- In a power cut, a helper must free a locked leg joint by hand. This lever draws the brake's bolt back.
- Datum: the axis of a fixed round boss, 11 mm in diameter, on which the lever turns. X points the way the bolt is drawn.
- Floor under the lever at Z 17; cover above it at Z 26.3.
- The bolt slides along X at Y 16 and is 6 mm wide. Its hook is open from Z 21.7 upward, and the hook's pulling face moves between X 9 (locked) and X 13.5 (free). The opening is 8.5 mm long, so its opposite face moves between X 0.5 and X 5.
- In normal use the bolt must move its full 4.5 mm without touching the lever. About 10 N draws it.
- The helper reaches the lever from the -Y side, through a slot in the cover, with an M4 thumb screw 30 mm long at Z 21. The slot runs from X -11 to X 2.05, and its end at X 2.05 stops the screw when the lever is at rest.
- The lever must stay where it is left, released or not.
- 240 a year, indoors.

The lever has to fit between Z 17 and 26.3 and reach over the bolt, so it is milled from 7075 plate in three set-ups. Its body is 8 mm thick, and a low hub brings it to Z 26.1, 0.2 mm under the cover, which keeps it on the boss. The bore is 11.2 mm.

The finger is 3 mm thick, from Z 22 to 25, so it passes through the hook's opening. At rest its pulling side is at X 8.7, 0.3 mm short of the locked hook, and its other side, at X 5.3, is 0.3 mm clear of the opening's opposite face when the bolt is free, so the brake works freely. A 17° swing carries its rounded tip to X = 7.1 cos 17° + 17.6 sin 17° + 1.6 = 13.5 mm, the hook's free position. At 10 N the 3.4 mm wide finger sees about 14 MPa.

The thumb screw's thread runs through the body into the bore. Screwed in, its tip clamps on the boss, so one part is both handle and lock, in either position.

The part in CadQuery (millimetres):

```python
"""Release lever. About its boss. Slid toward -X, the thumb screw swings the finger against the bolt's hook and draws the bolt back.
The screw's tip clamps on the boss, so the lever stays released, or cannot be knocked there."""

import cadquery as cq

LEAD_IN = 0.5
BOX_HALF = 27.5
SHELL_T = 1.2
INNER_HALF = BOX_HALF - SHELL_T
BOLT_BACK = 138
RELEASE_Z = (17, 25)
FINGER_Z = 22
KNOB_Z = sum(RELEASE_Z) / 2
BED_BOSS_R = 5.5
CLAMP_X = 133


def outline(points):
    """A polygon; a third number at a corner is its radius."""
    corners = [p[:2] for p in points]
    sketch = cq.Sketch().polygon(corners + corners[:1])
    for x, y, *own in points:
        if own:
            sketch = sketch.vertices(cq.selectors.NearestToPointSelector((x, y, 0))).fillet(own[0]).reset()
    return sketch


def prism(sketch, start, end):
    """Extrudes a sketch along Z from start to end."""
    return cq.Workplane("XY", origin=(0, 0, start)).placeSketch(sketch).extrude(end - start)


finger = BOLT_BACK + 0.3 - CLAMP_X
body = prism(outline([(-8, 8, 7.9), (-8, -6, 6), (-4, -13, 1), (4, -13, 1), (finger + 3.4, -6, 6), (finger + 3.4, 1, 3), (3, 8, 3)]), *RELEASE_Z)
arm = prism(outline([(0, 0), (finger + 3.4, -2), (finger + 3.4, 19.2, 1.6), (finger, 19.2, 1.6), (finger, 8, 4.5), (0, 8)]), FINGER_Z, RELEASE_Z[1])
boss = cq.Workplane("XY", origin=(0, 0, RELEASE_Z[1])).circle(14 / 2).extrude(INNER_HALF - 0.2 - RELEASE_Z[1])
screw_hole = cq.Workplane("XZ", origin=(0, -13, KNOB_Z)).circle(4 / 2).extrude(-10)

lever = (
    body.union(arm)
    .union(boss)
    .faces(">Z")
    .workplane(origin=(0, 0, 0))
    .hole(2 * BED_BOSS_R + 0.2)
    .edges(cq.selectors.NearestToPointSelector((0, 0, RELEASE_Z[0])))
    .chamfer(LEAD_IN)
    .cut(screw_hole)
)

result = lever
```
